Last gear and output shaft of a steering servo, 1.78 N m at stall with 89 N sideways at its end. Heights run from the lower bearing's underside; mm.
- Driven 3 : 1 by an 11-tooth pinion, module 0.5, shift +0.4, 11.0 away, z 1.2 to 4.4. Room radius 8.75.
- Lower bearing 6 x 12 x 3, z 0 to 3, its inner ring on a fixed post. Upper bearing, bore 6, z 6.4 to 9.4, over a 0.2 shim.
- A Ø14.5 wheel turns 11.0 away, z 4.4 to 6.2.
- An O-ring runs on the shaft at z 9.9.
- A sensor tongue 3.6 wide, 2.06 over its ribs, reaches from z 2.95 to 4.35 and takes no thrust.
- Fixed stops at ±100° from opposite the pinion, radius 6.3 to 8.5, z 4.5 to 6.4.
- Horn: 25-tooth spline, 5.98 over 5.4, z 10.6 to 14.2, M3 screw.
- 3,000 a year.

Wheel, shaft and stop lug are one piece, so no joint carries the 1.78 N m. The mesh takes 1.78 / 0.00825 = 216 N. On a 3.0 mm face that is about 320 MPa at the root, so I use 16MnCr5, hobbed and case-hardened.

The 33-tooth wheel has a root radius of 7.43. The hub below it (7.0) and the lug above it (7.3) stay inside that, so the hob passes both.

The lower bearing presses into an 11.99 pocket within the wheel, which saves height. The upper journal is ground to 5.995, so the inner ring slips on. Its collar is 6.8 across and clears the neighbouring wheel by 0.36.

A groove of 5.3 at the spline's foot lets a shaper cutter run out. It is 0.5 long, too short for a hob: one of Ø20 runs on by 2.4 and would cut into the O-ring's track, so the spline is shaped. The sensor's slot is 2 wide and ends 0.25 beyond the tongue, so no thrust reaches the sensor. A solid web of 2.1 separates it from the M3 hole.

The part in CadQuery (millimetres):

```python
"""Output gear."""

import math
import cadquery as cq

SHIFT, PRESSURE_ANGLE, BACKLASH = 0.4, 20, 0.01  # backlash of each gear; the whole train leaves 0.5 degrees of play at the output
MODULE, TEETH, WHEEL_SHIFT, ADDENDUM = 0.5, 33, -SHIFT, 1
PRESS = 0.02
LEAD_IN = 0.2
RING_FIT = 0.005
BEARING_BORE, BEARING_OUTSIDE, BEARING_WIDTH = 6, 12, 3
OUTPUT_L = 14.2
HUB_D, HUB_L, OUTPUT_WHEEL_T, POCKET_D = 14, 1.2, 3.0, BEARING_OUTSIDE - PRESS / 2
JOURNAL_D, COLLAR_D, COLLAR_TOP = BEARING_BORE - RING_FIT, 6.8, 6.2  # slip seat and shoulder of an inner ring
RELIEF_D, RELIEF_DEPTH = 10.2, 0.2  # clears an inner ring
SPLINE_TEETH, SPLINE_D, SPLINE_ROOT, SPLINE_LAND, SPLINE_L, SPLINE_CHAMFER = 25, 5.98, 5.4, 0.1, 3.6, 0.25  # standard 25T servo spline, a V serration
RUN_OUT_D, RUN_OUT_L = 5.3, 0.5  # groove at the spline's foot
HORN_THREAD_D, HORN_THREAD_CORE, HORN_THREAD_L, HORN_HOLE_L = 3, 2.5, 6, 7.5  # M3 for the horn screw
KEY_SLOT_L, KEY_SLOT_W, KEY_SLOT_DEPTH = 5, 2, 1.4
STOP_W, STOP_R, STOP_H, STOP_FILLET = 3, 7.3, 1.9, 2.6  # stop lug, one piece with the wheel

TIP_D = MODULE * (TEETH + 2 * ADDENDUM + 2 * WHEEL_SHIFT)
ROOT_D = MODULE * (TEETH - 2.5 + 2 * WHEEL_SHIFT)
WORKING_D = ROOT_D + MODULE / 2  # where the flanks end and the rounded root begins
BASE_D = MODULE * TEETH * math.cos(math.radians(PRESSURE_ANGLE))


def level(z):
    return cq.Workplane("XY", origin=(0, 0, z))


def polar(radius, degrees):
    return radius * math.cos(math.radians(degrees)), radius * math.sin(math.radians(degrees))


def turned(*corners):
    """A turned piece, from the (diameter, height) corners of its half section."""
    return (
        cq.Workplane("XZ")
        .polyline([(d / 2, z) for d, z in corners])
        .close()
        .revolve(360, (0, 0, 0), (0, 1, 0))
    )


def seat(d, z_mouth, z_floor, lead_in=LEAD_IN):
    """The room of a flat-bottomed seat with a lead-in at its mouth."""
    inward = math.copysign(lead_in, z_floor - z_mouth)
    return turned((0, z_mouth), (d + 2 * lead_in, z_mouth), (d, z_mouth + inward), (d, z_floor), (0, z_floor))


def half_tooth(d):
    """Half the angle that an involute tooth spans at diameter d."""
    pressure = math.radians(PRESSURE_ANGLE)
    here = math.acos(min(BASE_D / d, 1))
    at_pitch = (math.pi / 2 + 2 * WHEEL_SHIFT * math.tan(pressure) - BACKLASH / MODULE) / TEETH
    return math.degrees(at_pitch + math.tan(pressure) - pressure - math.tan(here) + here)


def toothed(z=0):
    """The spur gear's outline, with one tooth on +x."""
    step = 360 / TEETH
    start = max(WORKING_D, BASE_D)
    middle = 0.6 * start + 0.4 * TIP_D

    def flank(d, side, k):
        return polar(d / 2, k * step + side * half_tooth(d))

    outline = level(z).moveTo(*flank(WORKING_D, -1, 0))
    for k in range(TEETH):
        if start > WORKING_D:
            outline = outline.lineTo(*flank(start, -1, k))
        outline = (
            outline.threePointArc(flank(middle, -1, k), flank(TIP_D, -1, k))
            .threePointArc(polar(TIP_D / 2, k * step), flank(TIP_D, 1, k))
            .threePointArc(flank(middle, 1, k), flank(start, 1, k))
        )
        if start > WORKING_D:
            outline = outline.lineTo(*flank(WORKING_D, 1, k))
        outline = outline.threePointArc(polar(ROOT_D / 2, (k + 0.5) * step), flank(WORKING_D, -1, k + 1))
    return outline.close()


def stop_lug(z=0):
    """The output gear's collar with its lug, which points away from the train at mid travel."""
    return (
        level(z)
        .center(0, -STOP_R / 2)
        .rect(STOP_W, STOP_R)
        .extrude(STOP_H)
        .intersect(level(z).circle(STOP_R).extrude(STOP_H))
        .union(level(z).circle(COLLAR_D / 2).extrude(STOP_H))
        .edges("|Z")
        .filter(lambda e: -COLLAR_D / 2 < e.Center().y < -STOP_W / 2)
        .fillet(STOP_FILLET)
    )


def spline_corners():
    """The 25T serration: straight flanks between a land at the tip and one at the root."""
    step = 360 / SPLINE_TEETH
    tip, root = (math.degrees(SPLINE_LAND / d) for d in (SPLINE_D, SPLINE_ROOT))
    tooth = [(SPLINE_ROOT, root - step / 2), (SPLINE_D, -tip), (SPLINE_D, tip), (SPLINE_ROOT, step / 2 - root)]
    return [polar(d / 2, k * step + a) for k in range(SPLINE_TEETH) for d, a in tooth]


wheel_top, spline_start = HUB_L + OUTPUT_WHEEL_T, OUTPUT_L - SPLINE_L
gear = turned(
    (0, 0), (HUB_D, 0), (HUB_D, wheel_top), (COLLAR_D, wheel_top), (COLLAR_D, COLLAR_TOP), (JOURNAL_D, COLLAR_TOP),
    (JOURNAL_D, spline_start - RUN_OUT_L), (RUN_OUT_D, spline_start - RUN_OUT_L), (RUN_OUT_D, spline_start), (SPLINE_D, spline_start),
    (SPLINE_D, OUTPUT_L - SPLINE_CHAMFER), (SPLINE_D - 2 * SPLINE_CHAMFER, OUTPUT_L), (0, OUTPUT_L),
)
gear = gear.cut(level(spline_start).circle(COLLAR_D / 2).polyline(spline_corners()).close().extrude(SPLINE_L))
gear = gear.union(toothed(HUB_L).extrude(OUTPUT_WHEEL_T))

# stop lug, pocket of the lower bearing and slot for the sensor coupling
gear = (
    gear.union(stop_lug(wheel_top))
    .cut(seat(POCKET_D, 0, BEARING_WIDTH))
    .cut(level(0).circle(RELIEF_D / 2).extrude(BEARING_WIDTH + RELIEF_DEPTH))
    .cut(level(BEARING_WIDTH + RELIEF_DEPTH).slot2D(KEY_SLOT_L, KEY_SLOT_W).extrude(KEY_SLOT_DEPTH))
)

# thread for the horn screw
gear = gear.cut(seat(HORN_THREAD_D, OUTPUT_L, OUTPUT_L - HORN_THREAD_L)).cut(
    level(OUTPUT_L - HORN_HOLE_L).circle(HORN_THREAD_CORE / 2).extrude(HORN_HOLE_L)
)

result = gear
```
